Each of the two small servo motors in a robot arm's wrist hangs in a 31 × 29.5 mm window of a fork cheek, and this part holds it there and lets its belt be tensioned by 1 mm either way; that makes 1,600 a year. From the motor's axis, x along the belt, the motor offers a 28 mm square flange level with the cheek's face, a pilot 20 mm across and 0.8 mm high, and four M2.5 threads on 32 mm at 45°, while the cheek has M3 threads at x = ±19.5. The pulley, 17.8 mm over its flanges, starts 1.1 mm above the face, its belt runs at y = ±8 from 2.3 mm up, a cover's roof is at 8 mm, and the belt pulls with about 40 N at peak torque.

Height is scarce, because the pulley begins 1.1 mm above the face. A 1.5 mm plate fits only if the pulley can dip into it, so one 20.3 mm hole does two jobs: it centres the motor's pilot and leaves 1.25 mm round the pulley's flange.

The plate lies across the window and slides on the cheek. Two slots at x = ±19.5, 3.4 mm wide with 2 mm of travel, give the 1 mm either way. They lie on the centre line, so the inner screw's head sits between the two runs of the belt. Two M3 screws hold 40 N by friction with plenty in hand.

The outline is 48 × 29 mm with its corners cut off toward the slots. Mild steel stays flat and stiff at this thickness; laser cutting makes every hole in one go, and zinc keeps off rust.

The part in FreeCAD (millimetres):

```python
"""Wrist motor plate."""

import math
import FreeCAD as App
import Part
from FreeCAD import Vector

CLEAR = {2: 2.4, 2.5: 2.9, 3: 3.4, 4: 4.5, 5: 5.5, 8: 9}
SLOT_TRAVEL = 2
WRIST_PLATE_T = 1.5

# Servo 30 W: diameters of the pilot, the bolt circle and the flange screws
SERVO_30 = {"pilot": 20, "circle": 32, "screw": 2.5}

WRIST_PLATE_SCREWS = [(-19.5, 0), (19.5, 0)]


def polar(radius, angle, centre=(0, 0)):
    return (centre[0] + radius * math.cos(math.radians(angle)), centre[1] + radius * math.sin(math.radians(angle)))


def bolt_circle(d, count, start=0):
    return [polar(d / 2, start + 360 * k / count) for k in range(count)]


def hole(d, x, y):
    return Part.makeCylinder(d / 2, thickness, Vector(x, y, 0))


def slot(travel, d, x, y):
    """A slot along x; travel is the distance between the centres of its ends."""
    a, r = travel / 2, d / 2
    edges = [
        Part.LineSegment(Vector(x - a, y - r, 0), Vector(x + a, y - r, 0)).toShape(),
        Part.Arc(Vector(x + a, y - r, 0), Vector(x + a + r, y, 0), Vector(x + a, y + r, 0)).toShape(),
        Part.LineSegment(Vector(x + a, y + r, 0), Vector(x - a, y + r, 0)).toShape(),
        Part.Arc(Vector(x - a, y + r, 0), Vector(x - a - r, y, 0), Vector(x - a, y - r, 0)).toShape(),
    ]
    return Part.Face(Part.Wire(edges)).extrude(Vector(0, 0, thickness))


thickness = WRIST_PLATE_T
corner_radius = 3

half = [(14.5, -14.5), (24, -5), (24, 5), (14.5, 14.5)]
points = [Vector(x, y, 0) for x, y in half + [(-x, -y) for x, y in half]]
blank = Part.Face(Part.makePolygon(points + points[:1])).extrude(Vector(0, 0, thickness))
upright = [e for e in blank.Edges if e.BoundBox.ZLength > thickness / 2]
plate = blank.makeFillet(corner_radius, upright)

# The plate slides along x on its slots to tension the belt
cuts = [hole(SERVO_30["pilot"] + 0.3, 0, 0)]
cuts += [hole(CLEAR[SERVO_30["screw"]], x, y) for x, y in bolt_circle(SERVO_30["circle"], 4, 45)]
cuts += [slot(SLOT_TRAVEL, CLEAR[math.ceil(SERVO_30["screw"])], x, y) for x, y in WRIST_PLATE_SCREWS]

result = plate.cut(cuts)
Part.show(result)
```
